- The jaw of a milling vise that stands still and takes the whole clamping force: 19 kN, up to 32 mm above the rails.
- Datum: rail surface z = 0, outer end of the rails x = 0, vise centre y = 0.
- A cross key 10.04 mm wide lies across the rails at x = 17.5 and stands 4 mm proud.
- Two M10 bolts come up through the rails at x = 31, y = ±41, and reach z = 16.5.
- On the inner side, a replaceable face plate, 100 × 32 mm, has its back at x = 40. Its two M6 screws sit at y = ±32, z = 16.5 and reach 11.5 mm past that plane.
- It must seat on the rails, not on the key.
- Coolant and chips; 3,000 needed a year.

Work gripped at the top edge tips this jaw about its outer edge with 19 kN × 32 mm = 608 N m. The bolts are 31 mm from that edge and take 9.8 kN each; the key takes the push.

A solid block of ductile iron, 40 × 97 × 29.5 mm, is simple to cast in sand, mill on six faces and grind. It is a little narrower and lower than the plate, so only the hard plate meets the work.

The key slot is 10.06 mm wide, which leaves 0.02 mm play, and 4.5 mm high, so the jaw seats on the rails with 0.5 mm over the key. The M10 threads are 19 mm deep in holes drilled to 23.5 mm, which leaves room under the tap. They pass the M6 holes with only 1 mm of iron between, so both need a drilling jig. The M6 holes are tapped from both end faces.

CAD program (FreeCAD, mm):

```python
"""Fixed jaw."""

from math import radians, tan
import FreeCAD as App
import Part
from FreeCAD import Vector

FRONT = -108
KEY_X = -90.5
KEY_W = 10
KEY_H = 8
KEY_GRIP = 0.04
JAW_SLOT_W, JAW_SLOT_H = KEY_W + KEY_GRIP + 0.02, KEY_H / 2 + 0.5  # the fixed jaw slips over it, and seats on the rails alone
BOLT_X = -77
BOLT_Y = 41
JAW_W = 97
JAW_H = 29.5
FIXED_L = 40
JAW_EDGE = 0.5
PLATE_W = 100
PLATE_HOLE_Y = 32
PLATE_HOLE_Z = 16.5
PLATE_THREAD = 13
BOLT_THREAD = 19
BOLT_DRILL = 23.5


def tapped(d, pitch, thread, drilled):
    """A blind tapped hole from the origin up, with its drill point."""
    core = round(d - pitch + 0.01, 1) / 2
    threaded = Part.makeCylinder(d / 2, thread)
    drill = Part.makeCylinder(core, drilled - thread, Vector(0, 0, thread))
    point = Part.makeCone(core, 0, core * tan(radians(20)), Vector(0, 0, drilled))
    return threaded.multiFuse([drill, point])


def jaw_block(length):
    block = Part.makeBox(length, JAW_W, JAW_H, Vector(0, -JAW_W / 2, 0))
    # all edges but those of the bottom face
    edges = [e for e in block.Edges if e.CenterOfMass.z > JAW_H / 4]
    return block.makeChamfer(JAW_EDGE, edges)


def plate_holes(length, d, pitch, thread):
    """Drilled right through the jaw, and tapped from both end faces."""
    core = round(d - pitch + 0.01, 1) / 2
    along = Vector(1, 0, 0)
    holes = []
    for y in (PLATE_HOLE_Y, -PLATE_HOLE_Y):
        start = Vector(0, y, PLATE_HOLE_Z)
        drilled = Part.makeCylinder(core, length, start, along)
        back = Part.makeCylinder(d / 2, thread, start, along)
        front = Part.makeCylinder(d / 2, thread, start + Vector(length - thread, 0, 0), along)
        holes += [drilled, back, front]
    return holes


slot = Part.makeBox(
    JAW_SLOT_W, PLATE_W, JAW_SLOT_H,
    Vector(KEY_X - FRONT - JAW_SLOT_W / 2, -PLATE_W / 2, 0),
)
bolt_hole = tapped(10, 1.5, BOLT_THREAD, BOLT_DRILL)

jaw = jaw_block(FIXED_L).cut(slot)
for hole in plate_holes(FIXED_L, 6, 1, PLATE_THREAD):
    jaw = jaw.cut(hole)
for y in (BOLT_Y, -BOLT_Y):
    jaw = jaw.cut(bolt_hole.translated(Vector(BOLT_X - FRONT, y, 0)))

result = jaw.removeSplitter()
Part.show(result)
```
